- Stands on a steel wall between two fan carriers, guides them as they drop in, and holds the latch of the left one.
- Datum: its own middle on the wall's front face; y forward from the wall, z from the case's underside (mm).
- The wall is 1 thick, with 3.2 holes at z 38 and 64 for 2.9 x 9.5 tapping screws from behind.
- Carriers: sides at x ±3.25, y 0.3 to 45.3, standing on the floor at z 1. Each has an upright key rib at y 43.8 to 45.3, reaching x ±1.35.
- Latch barb of the left carrier: top at z 71, reaching x -1.65, y 12 to 34. A plug 9.2 wide, centred at y 23, passes the same side on the way down.
- A carrier turned back to front must not go in.
- Each holds a running 0.18 kg fan; air up to 50 °C; V-0.
- 15,000 a year, five to a case.

The guide is a 2 mm web, 56 mm high, with ribs and flanges on both sides. At 15,000 a year it is moulded in PC-ABS V0, parted on the web. Both screw holes point the same way, so one slide forms them.

Ribs reach x ±2.95 and leave each carrier 0.3 mm of side play. A flange at y 45.6 overlaps the carriers' front corners and keeps them to the wall, also with 0.3 mm of play.

The carriers' key ribs drop between the front rib and this flange. On a carrier turned round, the key comes down on the rib at the wall, whose top is at z 74. The carrier then stands 73 mm too high, which nobody can miss.

Two ledges on the left at z 71.2 hold the barb with 1.1 mm of overlap. The 10.4 mm gap between them lets the plug through. Two 5.9 mm bosses take the screws.

CAD program (OpenSCAD, mm):

```openscad
// Fan guide. Stands out from the fan wall between two carriers.

$fn = 96;

T = 1;
DRAFT = 0.5;
FAN_T = 38;
FAN_PITCH = 91.5;
GUIDE_SCREW_ZS = [38, 64];
CARRIER_X = 42.5;
CARRIER_L = 45;
FAN_Y = 3.7;
WELL_Y = FAN_Y + FAN_T / 2;
WELL_R = 11.5;
BARB_Z = 70;

low = 18;
high = 74;
end = CARRIER_L + 0.6;
x = FAN_PITCH / 2 - CARRIER_X - 0.3;
height = high - low;
eps = 0.01;

module rib(y0, y1) {
    translate([-x, y0, low])
        cube([2 * x, y1 - y0, height]);
}

// keeps the carrier to the wall
module flange() {
    inset = 2 * 5.8 * tan(DRAFT);
    translate([0, end + 0.9, (low + high) / 2])
        rotate([90, 0, 90])
            linear_extrude(height = 5.8, scale = [1 - inset / 1.8, 1 - inset / height])
                square([1.8, height], center = true);
}

z = T + BARB_Z + 0.2;  // the latch's ledges; the plug passes between them
module ledge() {
    length = WELL_R - 5.2;
    translate([0, length, 0])
        rotate([90, 0, 0])
            linear_extrude(height = length)
                polygon([[0, z], [0.2 - x, z], [0.2 - x, z + 0.9], [-1, high], [0, high]]);
}

module guide() {
    translate([-1, 0, low])
        cube([2, end + 1.8, height]);

    rib(0, 1.8);  // a carrier turned round lands on this rib
    rib(end - 5, end - 3.4);

    flange();
    mirror([1, 0, 0]) flange();

    for (y = [WELL_Y - WELL_R, WELL_Y + 5.2])
        translate([0, y, 0]) ledge();
}

module bosses() {
    for (screw_z = GUIDE_SCREW_ZS)
        translate([0, 0, screw_z])
            rotate([-90, 0, 0])
                cylinder(r = x, h = 12);
}

module holes() {
    for (screw_z = GUIDE_SCREW_ZS)
        translate([0, -eps, screw_z])
            rotate([-90, 0, 0])
                cylinder(
                    r1 = 2.35 / 2 + eps * tan(DRAFT),
                    r2 = 2.35 / 2 - 10.5 * tan(DRAFT),
                    h = 10.5 + eps
                );
}

difference() {
    union() {
        guide();
        bosses();
    }
    holes();
}
```
